Job: turn air pressure into thrust in a 25 mm bore, and carry the magnet that position switches sense. Datum: front face; distances run rearward.

- Working rod: 9.98 mm in diameter, its shoulder seated at 6 mm, then a 6.97 mm shank. Its O-ring stands 10.6 mm across before entry.
- A magnet holder is clamped against the rear face at 14 mm, with 3.6 kN.
- Ring magnet: 21.5 x 14 x 4 mm, brittle, next to the holder.
- Wear ring: 22 mm inside, 8 mm wide, 1.46 mm thick, centred at 11.9 mm. The holder supports its rear edge.
- Two-way seal: 25 x 19 x 2.2 mm, 3.4 mm high when free.
- Loads: 412 N of air force; 1.5 kN blows on the front face.
- The metal must never touch the bore.
- 10,000 a year.

All the seats must be concentric, so the outer seats and the reamed 7 mm hole are turned in one chucking. The rod's socket follows in a second. I choose 6061-T6 because it is light, does not shunt the magnet's field, and bears the clamp: 3,600 N on 23 mm² of seat is 157 MPa.

The body is 24.6 mm in diameter, 0.2 mm from the bore all round. The wear ring, on its 21.93 mm seat, has only 0.075 mm of play and touches first.

The hub is 4.2 mm long for the 4 mm magnet, so the clamp force goes through aluminium and not ferrite. In front of it, a 2 mm seat carries one edge of the wear ring.

The seal groove's floor lies 3 mm from the bore, which squeezes the seal 12% for low friction. The rod socket opens to 11 mm, so the 10.6 mm O-ring enters without being cut.

CAD program (CadQuery, mm):

```python
"""Piston. Origin on the front face. Behind the seal it carries half of the wear ring's seat and the magnet's hub."""

import cadquery as cq

BORE, ROD_D = 25, 10
EDGE, LEAD_IN = 0.5, 0.3  # chamfers on outer edges and on fits
SEAL_LEAD = (0.5, 1.1)  # lead-in of a bore, wider than the fitted seal that enters it: radial, axial
SHANK_D = 7
PISTON_D = 24.6
PISTON_L = 14
PISTON_SOCKET = 6
SEAL_GROOVE_D, SEAL_GROOVE_W, SEAL_GROOVE_AT = 19, 2.7, 2.8  # for a 25 x 19 piston seal
MAGNET_ID = 14
MAGNET_T = 4
MAGNET_PLAY = 0.2
WEAR_W = 8
WEAR_SEAT_D, WEAR_PLAY = 21.93, 0.2
HUB_D, HUB_L = MAGNET_ID - MAGNET_PLAY, MAGNET_T + MAGNET_PLAY
WEAR_SEAT_L = (WEAR_W + WEAR_PLAY - HUB_L) / 2

head = PISTON_L - HUB_L - WEAR_SEAT_L
piston = (
    cq.Workplane("XY")
    .circle(PISTON_D / 2).extrude(head)
    .faces("<Z").edges().chamfer(EDGE)
    .faces(">Z").workplane().circle(WEAR_SEAT_D / 2).extrude(WEAR_SEAT_L)
    .faces(">Z").edges().chamfer(LEAD_IN)
    .faces(">Z").workplane().circle(HUB_D / 2).extrude(HUB_L)
    .faces(">Z").edges().chamfer(LEAD_IN)
)

seal_groove = (
    cq.Workplane("XZ")
    .moveTo(SEAL_GROOVE_D / 2, SEAL_GROOVE_AT)
    .rect((BORE - SEAL_GROOVE_D) / 2, SEAL_GROOVE_W, centered=False)
    .revolve(360, (0, 0, 0), (0, 1, 0))
)

# Socket for the working rod and its O-ring
socket = (
    cq.Workplane("XZ")
    .polyline([
        (0, 0),
        (ROD_D / 2 + SEAL_LEAD[0], 0),
        (ROD_D / 2, SEAL_LEAD[1]),
        (ROD_D / 2, PISTON_SOCKET),
        (0, PISTON_SOCKET),
    ])
    .close()
    .revolve(360, (0, 0, 0), (0, 1, 0))
)

result = (
    piston
    .faces(">Z").workplane().hole(SHANK_D)
    .cut(seal_groove)
    .cut(socket)
    .edges("%CIRCLE").edges(cq.selectors.RadiusNthSelector(0)).chamfer(LEAD_IN)  # both ends of the shank's hole
)
```
